Two folding blades must be held on a drone's motor by this part, which turns at up to 4,150 rpm; each blade then pulls outward with about 1.9 kN. The motor's flat pad is the datum. It is 36 mm wide, with M4 threads at 10.5 and 8 mm each way from the axis and a shaft head, 15.9 mm across, standing 3 mm proud. Beyond a radius of 22 mm the motor's roof lies 5.5 mm lower. The blades pivot 30 mm to each side and swing past 90 degrees. Their eyes are 26 mm wide and 7.8 mm thick, with a 0.5 mm washer on each face. A 3 mm plate covers them. The pivots are shoulder screws put in from above, with an 8 x 16 mm shoulder, an M6 x 8 thread and a lock nut. It meets rain and spray; 12,000 a year.

The pivots must run true at speed, so I mill the hub from 6061 bar in two set-ups. The base is 86 x 26 mm and 7 mm thick. A central block, 31 mm long, rises to 16 mm and carries the cover plate. The 9 mm slot holds eye and washers with 0.2 mm of play, so the screws clamp the block and never the blade. Each eye clears the block by 1.5 mm.

A 16 mm bore fits over the shaft head and centres the hub with 0.1 mm of play.

Each pivot is held in hub and plate, so the hub takes about 950 N. On 3.9 mm of an 8 mm hole that is 30 MPa.

A 16 mm well, 3.1 mm deep, surrounds each pivot from below. The shoulder stands 0.1 mm out into it, so the nut tightens on the shoulder. The screw then ends 5 mm under the pad's level, clear of the motor's roof. Without the well, the nut would sit under the hub and hit the roof.

CAD program (CadQuery, mm):

```python
"""Propeller hub."""

import cadquery as cq

CLEAR = {3: 3.4, 4: 4.5}
LEAD_IN = 0.8
SHAFT_HEAD_D = 15.9
PIVOT_X = 30
PIVOT_D = 8
EYE_T = 7.8
EYE_PLAY = 0.2
WASHER_T = 0.5
HUB_W = 26
HUB_T = 7
PEDESTAL_X = 15.5
HUB_SCREW = (10.5, 8)
NUT_WELL = (16, 3.1)
HUB_H = HUB_T + EYE_T + EYE_PLAY + 2 * WASHER_T
HUB_SCREWS = [(i * HUB_SCREW[0], j * HUB_SCREW[1]) for i in (1, -1) for j in (1, -1)]

HUB_BORE = SHAFT_HEAD_D + 0.1

hub = (
    cq.Workplane("XY")
    .slot2D(2 * PIVOT_X + HUB_W, HUB_W)
    .extrude(HUB_T)
    .union(cq.Workplane("XY").rect(2 * PEDESTAL_X, HUB_W).extrude(HUB_H))
    .faces(">Z")
    .workplane(origin=(0, 0, 0))
    .hole(HUB_BORE)
    .faces("<Z")
    .edges("%CIRCLE")
    .edges(cq.selectors.RadiusNthSelector(0))
    .chamfer(LEAD_IN)
    .faces(">Z")
    .workplane(origin=(0, 0, 0))
    .pushPoints(HUB_SCREWS)
    .hole(CLEAR[4])
    .faces("<Z")
    .workplane(origin=(0, 0, 0))
    .pushPoints([(-PIVOT_X, 0), (PIVOT_X, 0)])
    .cboreHole(PIVOT_D, NUT_WELL[0], NUT_WELL[1])
)

result = hub
```
